- First gear of a planetary reducer, on the shaft of a small brushless motor.
- Distances run forward from the motor's mounting face.
- Motor shaft: 5 mm, plain, ending at 10 mm. The motor's pilot ends at 2 mm.
- Mates: three acetal planets of 27 teeth, module 0.5, 20°, with axes 11.25 mm from the shaft's, from 6.4 to 10.4 mm.
- A loose washer with a 13.6 mm hole surrounds it at 6 mm.
- The planets' carrier floats and starts at 10.5 mm. It must never push on the motor shaft.
- 65 mNm at 5,520 rpm, either way, a quarter of the time. Greased for life.
- 2,000 a year.

An 11.25 mm centre distance with 27-tooth planets fixes the pinion at 18 teeth. Its tip is then 10 mm, which passes the washer, and its root 7.75 mm. Over a 5 mm shaft that leaves nearly 1.4 mm of metal, enough for a press fit, so I need no key. The bore is 4.98 mm.

Tooth load is small: 65 mNm / 4.5 mm / 3 planets = 4.8 N. What counts is a smooth, hard flank that doesn't wear the acetal at motor speed. Hence 16MnCr5, hobbed and case-hardened.

The pinion is 6 mm long, from 4 to 10 mm, so its grip on the shaft is longer than the mesh. It ends flush with the shaft and 0.5 mm short of the carrier. That costs 0.4 mm of the planets' width, which this load can spare. Each tooth is 0.04 mm thin for running play.

The model, in FreeCAD:

```python
"""Pinion. Z runs forward from its rear end, which lies 4 mm in front of the motor's mounting face."""

import math
import FreeCAD as App
import Part
from FreeCAD import Vector

PRESS = 0.02
MODULE = 0.5
PRESSURE_ANGLE = 20
SUN = 18
LASH = 0.04
TOOTH_BREAK = 0.2
PINION_L = 6
MOTOR_SHAFT = 5


def turned(profile):
    """Revolves a closed profile of (diameter, z) about Z."""
    # drawn on the YZ plane, so that the seam falls in a tooth space
    points = [Vector(0, d / 2, z) for d, z in profile]
    section = Part.Face(Part.makePolygon(points + points[:1]))
    return section.revolve(Vector(0, 0, 0), Vector(0, 0, 1), 360)


def rim(d, z0, z1, edge):
    """An outside diameter with both edges broken, as part of a profile."""
    return [(d - 2 * edge, z0), (d, z0 + edge), (d, z1 - edge), (d - 2 * edge, z1)]


def bore(d, z0, z1, edge):
    """A bore with both mouths chamfered, running back along a profile."""
    return [(d + 2 * edge, z1), (d, z1 - edge), (d, z0 + edge), (d + 2 * edge, z0)]


def tooth_flanks(teeth, root_d, tip_d, thicker):
    """For each tooth, its two involute flanks as points from root to tip; the first tooth points along +X."""
    pitch_r, angle = MODULE * teeth / 2, math.radians(PRESSURE_ANGLE)
    base_r = pitch_r * math.cos(angle)
    involute = lambda a: math.tan(a) - a
    half = lambda r: (math.pi * MODULE / 2 + thicker) / (2 * pitch_r) + involute(angle) - involute(math.acos(min(base_r / r, 1)))
    radii = [root_d / 2, base_r, base_r + 0.4 * (tip_d / 2 - base_r), tip_d / 2]
    point = lambda r, a: Vector(r * math.cos(a), r * math.sin(a), 0)
    return [[[point(r, 2 * math.pi * k / teeth + side * half(r)) for r in radii] for side in (-1, 1)] for k in range(teeth)]


def toothed(teeth, root_d, tip_d, thicker):
    flanks = tooth_flanks(teeth, root_d, tip_d, thicker)
    edges = []
    for (rising, falling), (following, _) in zip(flanks, flanks[1:] + flanks[:1]):
        edges += [
            Part.makeLine(rising[0], rising[1]),
            Part.Arc(rising[1], rising[2], rising[3]).toShape(),
            Part.makeLine(rising[3], falling[3]),
            Part.Arc(falling[3], falling[2], falling[1]).toShape(),
            Part.makeLine(falling[1], falling[0]),
            Part.makeLine(falling[0], following[0]),
        ]
    return Part.Face(Part.Wire(edges))


def tip_d(teeth):
    return MODULE * (teeth + 2)


def root_d(teeth):
    return MODULE * (teeth - 2.5)


def cut_teeth(blank, teeth, length, lash):
    """Leaves of a turned blank what the hob leaves."""
    return blank.common(toothed(teeth, root_d(teeth), tip_d(teeth) + 0.1, -lash).extrude(Vector(0, 0, length)))


pinion = turned(rim(tip_d(SUN), 0, PINION_L, TOOTH_BREAK) + bore(MOTOR_SHAFT - PRESS, 0, PINION_L, TOOTH_BREAK))
pinion = cut_teeth(pinion, SUN, PINION_L, LASH)

result = pinion
Part.show(result)
```
